- Thumb lever that clamps and frees a hand plane's blade. Datum: its pivot, a 3.5 mm pin.
- It sits in a fork 6.5 mm wide. The fork's floor is 6.3 mm ahead of the pin, and its arms end 6.5 mm behind it.
- Shut, the lever lies rearward and presses on a leaf spring 9.9 mm below the pin. It must stay shut under load, and a thumb pressing on it must not roll it further.
- Open, it is turned up by 108° and must leave at least 3 mm free over the spring.
- Force on the spring: 240 N as normally set, about 550 N when set hard.
- Thumb force: 50 N at most at the normal setting.
- Used many times a week by sweaty hands.
- 20,000 levers a year.

The cam rubs under load at every sharpening, so it is C45, drop forged, hardened to 45 HRC and nickel plated. The forging lies on its side, with crowned faces for draft. The cam is then milled and its flanks ground to 6.2 mm, 0.15 mm clear of the fork each side.

The cam's nose reaches 10.1 mm from the pin and its flat lies at 9.9 mm. Closing it passes a high point of nearly 0.2 mm and drops back, so the load holds it shut. The flat runs 5.5 mm beyond the pin, which stops a thumb rolling it over. Turned up by 108°, it leaves about 4 mm over the spring.

The handle is a spoon up to 17 mm wide, reaching about 36 mm from the pin. It widens only behind the fork's arms. I estimate 29 N of thumb force at the normal setting, to be tested.

The model, in FreeCAD:

```python
"""Cam lever."""

import FreeCAD as App
import Part
from FreeCAD import Vector
from math import cos, radians, sin, tan

IRON_T = 2
BREAKER_T = 1.9
BREAKER_TOP = IRON_T + BREAKER_T
CAM_W = 14.2
CAM_T = 6.2
SPRING_T = 0.38
SPRING_LOW = BREAKER_TOP + SPRING_T
CAM_FLAT = SPRING_LOW - CAM_W  # the cam stops on this flat, just past the high point of its nose
CAM_LOBE = [(-1.5, 5), (-5.2, 4.2, 2), (-5.2, CAM_FLAT, 3.8), (6.3, CAM_FLAT, 0.8), (6.3, -2.5)]
SPOON = [  # sections as x, y, droop, width, thickness
    (-7, 2.3, 0, 5.8, 4.6), (-3, 2.3, 0, 6.8, 4.6), (1, 2.4, 0, 6.8, 4.6), (4.5, 2.5, 0, 6.8, 4.6), (7.8, 2.7, 0, 7.2, 4.4),
    (11.5, 3, 0, 10.8, 4.1), (16, 3.3, 0, 15, 3.8), (21, 3.1, 8, 17, 3.8), (27, 1.3, 25, 16, 3.7), (32, -2.2, 45, 12, 3.2),
    (35.2, -6.5, 62, 5, 2.5)]
CAM_NECK, CAM_HOLE, FORGE_DRAFT = 7.6, 3.6, 6


def figure(corners):
    """A closed outline through corners (x, y) or (x, y, radius)."""
    points = [Vector(c[0], c[1], 0) for c in corners]
    bends = []  # each corner as its one point, or as the start, middle and end of its arc
    for i, (x, y, *radius) in enumerate(corners):
        p = points[i]
        if not radius:
            bends.append([p])
            continue
        r = radius[0]
        u = (points[i - 1] - p).normalize()
        v = (points[(i + 1) % len(points)] - p).normalize()
        a = u.getAngle(v) / 2
        middle = p + (u + v).normalize() * (r / sin(a) - r)
        bends.append([p + u * (r / tan(a)), middle, p + v * (r / tan(a))])
    edges = []
    for i, bend in enumerate(bends):
        if len(bend) == 3:
            edges.append(Part.Arc(*bend).toShape())
        edges.append(Part.LineSegment(bend[-1], bends[(i + 1) % len(bends)][0]).toShape())
    return Part.Wire(edges)


def both_sides(half):
    return half + [(c[0], -c[1], *c[2:]) for c in reversed(half) if c[1]]


def cam_forging():
    """The spoon and its lobe, both crowned for draft."""
    h = CAM_T / 2 + 0.45
    slant = Vector(2.1, CAM_FLAT - 1.4 - 2, 0)  # the lobe widens downwards along this
    inset = h * tan(radians(FORGE_DRAFT)) * slant.Length / abs(slant.y)
    crown = Part.makePolygon([
        Vector(-8.7, 2, -h), Vector(5.5 - inset, 2, -h), Vector(5.5, 2, 0),
        Vector(5.5 - inset, 2, h), Vector(-8.7, 2, h), Vector(-8.7, 2, -h)])
    lobe = Part.Face(crown).extrude(slant)
    sections = []
    for x, y, droop, width, thick in SPOON:
        half = width / 2
        rim = thick / 2 - half * tan(radians(FORGE_DRAFT))
        a = radians(droop)
        outline = figure(both_sides([(-thick / 2, 0, half), (-rim, half, 0.7), (rim, half, 0.7), (thick / 2, 0, half)]))
        turn = App.Rotation(Vector(-sin(a), -cos(a), 0), Vector(0, 0, -1), Vector(cos(a), -sin(a), 0))
        outline.Placement = App.Placement(Vector(x, y, 0), turn)
        sections.append(outline)
    spoon = Part.makeLoft(sections, True, False, False, 8)
    return lobe.fuse(spoon)


lobe_trim = Part.Face(figure(CAM_LOBE + [(10, -15), (-10, -15), (-10, 8)])).extrude(Vector(0, 0, 2 * CAM_T))
lobe_trim.translate(Vector(0, 0, -CAM_T))
neck_trim = [
    Part.makeBox(2 * CAM_NECK, 30, CAM_T, Vector(-CAM_NECK, -15, z - CAM_T / 2))
    for z in (CAM_T, -CAM_T)
]
pin_hole = Part.makeCylinder(CAM_HOLE / 2, 2 * CAM_T, Vector(0, 0, -CAM_T))

result = cam_forging().cut(lobe_trim)
for trim in neck_trim:
    result = result.cut(trim)
result = result.cut(pin_hole).removeSplitter()
Part.show(result)
```
